An aileron on a drone's wing is made in two lengths, and this note covers the inner one. Datum: the hinge line; x is measured from the aircraft's middle.

The opening in the wing starts at x = 580. The outer length starts at x = 760 and is a hollow wedge with a 0.9 mm wall, open for more than 40 mm; the two are glued into one surface and must line up. The wing's round hollow has a radius of 6.5 at x = 580 and 5.9 at x = 760. The trailing edge lies 42 behind and 4.3 below the hinge at x = 580, and 37 behind and 3.8 below at x = 760.

The surface turns on a 2 mm steel wire, 22 degrees up and 28 down. A wing support, 6 wide and 3.1 in radius, holds the wire at x = 670. Another support locates the surface along the span, so leave about 1 mm each way here for growth.

Air load is about 2 N, or 0.04 N m passed on to the outer length. Outdoors; 40 a year.

With 2 N on it, this surface is ruled by weight and fit. I print it hollow in PA12 with a 0.9 mm skin.

The nose is round about the hinge, 0.6 mm smaller in radius than the wing's hollow, so the gap stays even as it turns. Flat flanks run back to a 1.2 mm trailing edge. It starts at x = 581.5 to clear the end of the opening.

At x = 670 a notch 8.4 wide leaves 1.2 mm on each side of the 6 mm support, with a 2 mm rib at either side to carry the wire. The wire's hole is 2.4 mm, so the surface turns freely on the wire, which the bush in the support holds.

A solid spigot reaches 10 mm into the outer length, 0.2 mm smaller at the nose and flanks for glue, and ends 1.6 mm short of the hollow's rear edge. Its wedge shape lines the two up and passes on the twist. A small slot through the ribs lets the powder out.

The model, in CadQuery:

```python
"""Right inner aileron."""

import math
import cadquery as cq

SPAN = 2500
GLUE = 0.4  # bond line, on a diameter
ROOT_CHORD, TAPER = 255, 0.062
ROOT_NOSE, SWEEP = 80, 0.036
WING_THICK, WING_CAMBER, INCIDENCE = 0.12, 0.02, 2.5
END_RIB = 2
TRAILING_EDGE = 1.2
PANEL_JOINT = 760  # panel and aileron are bonded from two lengths that fit the printer
TIP_ROOT = SPAN / 2 - 120
SOCKET_DEPTH = 10
AILERON_ROOT, AILERON_Y, AILERON_Z = 580, -118, -6.6
AILERON_LUGS = (670, 835, 1000)
FLAP_SKIN = 0.9
FLAP_GAP = 1.5
LUG_WIDTH = 6
LUG_R = 3.1
LUG_PLAY = 1.2
WIRE_HOLE = 2.4


def spanwise(d, x0, x1):
    return cq.Workplane("YZ", origin=(x0, 0, 0)).circle(d / 2).extrude(x1 - x0)


def slotted(length, height, x0, x1, y, z=0):
    """An opening with round ends through the ribs."""
    return cq.Workplane("YZ", origin=(x0, y, z)).slot2D(length, height).extrude(x1 - x0)


def half_thickness(u, chord, thick):
    """NACA four-digit thickness at u behind the nose, with a blunt trailing edge."""
    f = u / chord
    return 5 * thick * chord * (0.2969 * math.sqrt(f) - 0.126 * f - 0.3516 * f ** 2 + 0.2843 * f ** 3 - 0.1036 * f ** 4) + f * TRAILING_EDGE / 2


def camber(u, chord, share=WING_CAMBER):
    f = u / chord
    return share * chord * (1 - ((f - 0.4) / (0.4 if f < 0.4 else 0.6)) ** 2)


def wing_nose(x):
    return ROOT_NOSE - SWEEP * x


def wing_chord(x):
    return ROOT_CHORD - TAPER * x


def wing_middle(x, y):
    """Height of the wing's mean line."""
    return camber(wing_nose(x) - y, wing_chord(x)) - camber(wing_nose(x), wing_chord(x)) + y * math.tan(math.radians(INCIDENCE))


def wing_half(x, y):
    return half_thickness(wing_nose(x) - y, wing_chord(x), WING_THICK)


def flap_body(ends, inset=0):
    """A control surface about its hinge line: a round nose and flat flanks. ends: x, nose radius, y and z of the trailing edge."""
    sections = []
    for x, r, y, z in ends:
        share = (r - inset - TRAILING_EDGE / 2) / (r - TRAILING_EDGE / 2)
        section = (
            cq.Workplane("YZ", origin=(x, 0, 0))
            .moveTo(0, r - inset)
            .threePointArc((r - inset, 0), (0, inset - r))
            .lineTo(y * share, z * share - TRAILING_EDGE / 2)
            .lineTo(y * share, z * share + TRAILING_EDGE / 2)
            .close()
        )
        sections.append(section.val())
    return cq.Workplane(obj=cq.Solid.makeLoft(sections, True))


def aileron_ends(*xs):
    return [(x, wing_half(x, AILERON_Y), wing_nose(x) - wing_chord(x) - AILERON_Y, wing_middle(x, wing_nose(x) - wing_chord(x)) - AILERON_Z) for x in xs]


def flap(ends, x0, x1, lug):
    """A hollow control surface about its hinge wire, with ribs at the hinge lug."""
    half = LUG_WIDTH / 2 + LUG_PLAY
    rib = half + END_RIB
    notch = cq.Workplane("XY", origin=(lug - half, -LUG_R - 1, -10)).box(2 * half, LUG_R + 11, 20, centered=False)
    _, _, rear_y, rear_z = ends(x1)[0]
    return (
        flap_body(ends(x0, x1))
        .cut(flap_body(ends(x0 + END_RIB, lug - rib), FLAP_SKIN))
        .cut(flap_body(ends(lug + rib, x1 - END_RIB), FLAP_SKIN))
        .cut(notch)
        .cut(spanwise(WIRE_HOLE, x0 - 1, x1 + 1))
        .cut(slotted(6, 4, x0 - 1, x1 - END_RIB - 1, -8, rear_z / rear_y * -8))  # lets the powder out
    )


def make_right_inner_aileron():
    return (
        flap(aileron_ends, AILERON_ROOT + FLAP_GAP, PANEL_JOINT, AILERON_LUGS[0])
        .union(flap_body(aileron_ends(PANEL_JOINT - 1, PANEL_JOINT + SOCKET_DEPTH), FLAP_SKIN + GLUE / 2))  # spigot into the outer length
        .cut(spanwise(WIRE_HOLE, PANEL_JOINT - 5, TIP_ROOT))
        .cut(slotted(6, 4, PANEL_JOINT - 5, TIP_ROOT, -8, -1))
    )


result = make_right_inner_aileron()
```
